The rim of a spun steel fire bowl needs stiffening, and its two carrying handles need something thicker than 3 mm sheet to pull on. Your part does both, from the outside.

Datum is the rim's top edge. There the bowl's outer face has a radius of 395 mm; going down, the wall leans inward at 12 degrees and is straight for 115 mm. Rivets of 8 mm sit 20 mm down the wall, in 8.4 mm holes: 20 of them at 18 degree spacing, under 24 mm washers, and four more at 8 degrees either side of each handle's middle, where a rim rivet also sits. Each handle may pull 420 N in a jolt.

Hands and clothes brush past the edge. The bowl's diameter varies a little from one spinning to the next. It lives in rain and heat. We build 400 bowls a year, one each.

Flat bar of S235, 40 × 5 mm, puts the rivet line in the middle of its width. The rivets then sit 20 mm from either edge, more than two diameters, and the handles pull on 8 mm of steel together with the sheet. The edges are rounded to 2 mm for hands.

The wall is a cone, so the band must be one too: its top is 2π × 40 × sin 12° = 52 mm longer round than its bottom. The bar is therefore canted as it is rolled to a hoop.

Because bowls vary, the hoop is drawn tight on its own bowl, and its butt is welded there and dressed flush. It has no holes until it is tacked in place. Then all 24 are drilled through band and wall together, so they line up without any matching of parts. For the four handle rivets the handles are clamped on first, and their own holes guide the drill.

CAD program (FreeCAD, mm):

```python
"""Rim band, in its place on the bowl: z = 0 is the ground under the bowl's middle, and the rim's top edge, the brief's datum, lies at RIM_Z."""

from math import cos, radians

import FreeCAD as App
import Part
from FreeCAD import Vector

BOWL_D = 800  # over the band
RIM_Z = 445
SHEET = 3
WALL_LEAN = 12  # of the straight wall, from upright
BAND_W, BAND_T, BAND_EDGE = 40, 5, 2  # the hoop is drawn tight round the bowl; its butt is then welded and dressed flush
RIVET_HOLE = 8.4
RIM_RIVETS = 20
PAD_RIVETS = (8, BAND_W / 2)  # degrees from the middle, way down the wall


def cosd(angle):
    return cos(radians(angle))


RIM_R = BOWL_D / 2 - (BAND_T + SHEET) * cosd(WALL_LEAN)
RIM_PLANE = App.Placement(
    Vector(RIM_R, 0, RIM_Z),
    App.Rotation(Vector(0, 1, 0), WALL_LEAN) * App.Rotation(Vector(1, 0, 0), 90),
)  # x out of the wall, y up along it


def on_wall(angle, down):
    """A place on the bowl's outside, so far down from the rim: z out of the wall, y up along it."""
    return (
        App.Placement(Vector(0, 0, 0), App.Rotation(Vector(0, 0, 1), angle))
        * RIM_PLANE
        * App.Placement(Vector(SHEET, -down, 0), App.Rotation(Vector(0, 1, 0), 90))
    )


HANDLE_ANGLES = (-90, 90)
RIM_HOLES = [on_wall(HANDLE_ANGLES[0] + i * 360 / RIM_RIVETS, BAND_W / 2) for i in range(RIM_RIVETS)]
UPPER_HOLES = [on_wall(middle + side * PAD_RIVETS[0], PAD_RIVETS[1]) for middle in HANDLE_ANGLES for side in (-1, 1)]

# the band's section, in the rim plane's coordinates: rounded corners, anticlockwise from the top outer one
inner, outer = SHEET + BAND_EDGE, SHEET + BAND_T - BAND_EDGE
bottom, top = -BAND_W + BAND_EDGE, -BAND_EDGE
corners = [
    Part.makeCircle(BAND_EDGE, Vector(x, y, 0), Vector(0, 0, 1), start, start + 90)
    for x, y, start in ((outer, top, 0), (inner, top, 90), (inner, bottom, 180), (outer, bottom, 270))
]
edges = []
for i, corner in enumerate(corners):
    edges.append(Part.makeLine(corners[i - 1].Vertexes[-1].Point, corner.Vertexes[0].Point))
    edges.append(corner)
profile = Part.Face(Part.Wire(edges))
profile.Placement = RIM_PLANE

holes = [
    Part.makeCylinder(
        RIVET_HOLE / 2,
        4 * BAND_T,
        place.multVec(Vector(0, 0, -2 * BAND_T)),
        place.Rotation.multVec(Vector(0, 0, 1)),
    )
    for place in RIM_HOLES + UPPER_HOLES
]

band = profile.revolve(Vector(0, 0, 0), Vector(0, 0, 1), 360).cut(holes)

result = band
Part.show(result)
```
